Eleven keys for a slim hand remote, please, as a single part that also keeps crumbs off the circuit board.

Datum: the remote's centre, on the board's upper face. The face plate's underside lies 1.1 mm above the board, and its top 3.1 mm. It has eleven holes of 10.5 mm. Nine stand at x −21.3, −6.3 and 8.7, each at y 0 and ±15.5; two more stand at x −36.3 and 23.7, y 0. Under each hole the board has an open pair of contact lands to be bridged. Studs 2.4 mm thick come down to the board at (−14, ±24.7), (12, ±24.7) and (34, ±7). The board narrows towards both ends: its corners are at (−56, ±7), (−47, ±16), (−20, ±26), (20, ±26) and (44, ±17).

Keys should be easy to find by touch and spring back by themselves. Expect greasy thumbs and hard presses. 60,000 a year.

One silicone mat can be keys, return springs and dust cover together, and it stands up to skin grease. It is pressed and cured in a single mould.

The mat is 1.1 mm thick and fills the gap between board and face plate, so it needs no fastening. Its outline stays clear of the six studs, and cuts the corners to stay on the board.

Each key is 10 mm across, with 0.25 mm of room all round in its hole. It stands 2.1 mm above the face and has a rounded edge, so a thumb finds it.

Below each key a round recess, 13 mm wide and 0.5 mm deep, sets the travel. It leaves a web 0.6 mm thick and 1.5 mm wide round the key. The web bends under the thumb and lifts the key again. A carbon print under the key bridges the lands. After 0.5 mm the key rests on the board, so a hard press doesn't stretch the web further.

Grooves 2 mm wide and 0.3 mm deep in the mat's underside join all the recesses and run out to the mat's edge, clear of the studs. A full press must drive out about 52 of the 66 mm³ of air in a recess. Shut in, that air would stiffen the key, and suction would then hold it down instead of letting it spring back. The grooves end under the solid part of the face plate, where no crumbs fall.

The model, in CadQuery:

```python
"""Remote keypad. z = 0 lies 6.4 mm below the board's upper face."""

import cadquery as cq

SIDES = (-1, 1)  # left, right
REMOTE_H = 9.4
REMOTE_KEYS = [(-6.3 + 15 * i, 15.5 * j) for i in (-1, 0, 1) for j in (-1, 0, 1)] + [(-6.3 + 30 * s, 0) for s in SIDES]
REMOTE_KEY_D = 10
REMOTE_BOARD_Z = 5.6
REMOTE_BOARD_T = 0.8


def both_sides(half):
    """Corners on the right, then their mirror images on the left."""
    return [*half, *((x, -y) for x, y in reversed(half))]


KEYPAD_Z = REMOTE_BOARD_Z + REMOTE_BOARD_T
FACE_Z = KEYPAD_Z + 1.1
VENT_W, VENT_H = 2, 0.3  # grooves that let the air out from under the keys

r, top = REMOTE_KEY_D / 2, REMOTE_H + 2.2
base = cq.Workplane("XY", origin=(0, 0, KEYPAD_Z))

keypad = (
    base.polyline(both_sides([(-43, -5), (-28, -22.5), (16, -22.5), (31, -5)]))
    .close()
    .offset2D(0.7, "intersection")
    .extrude(FACE_Z - KEYPAD_Z)
    .edges("|Z and (<X or >X)")
    .fillet(3 + 0.7)
    .edges("|Z and (<Y or >Y)")
    .fillet(4 + 0.7)
)

key = (
    cq.Workplane("XZ")
    .polyline([(0, FACE_Z), (r, FACE_Z), (r - 0.1, top - 0.3), (0, top)])
    .close()
    .revolve(360, (0, 0), (0, 1))
    .faces(">Z")
    .edges("%CIRCLE")
    .fillet(1.2)
    .val()
)
keypad = keypad.union(cq.Workplane("XY").pushPoints(REMOTE_KEYS).eachpoint(lambda loc: key.moved(loc)))

# the keys' webs and travel
keypad = keypad.cut(base.pushPoints(REMOTE_KEYS).circle((REMOTE_KEY_D + 3) / 2).extrude(0.5))

# The vents join all the recesses, and run out to the mat's edge: one lengthwise, and one across through each column of three
keypad = keypad.cut(base.rect(100, VENT_W).extrude(VENT_H))
for x, _ in REMOTE_KEYS[:9:3]:
    keypad = keypad.cut(base.center(x, 0).rect(VENT_W, 50).extrude(VENT_H))

result = keypad
```
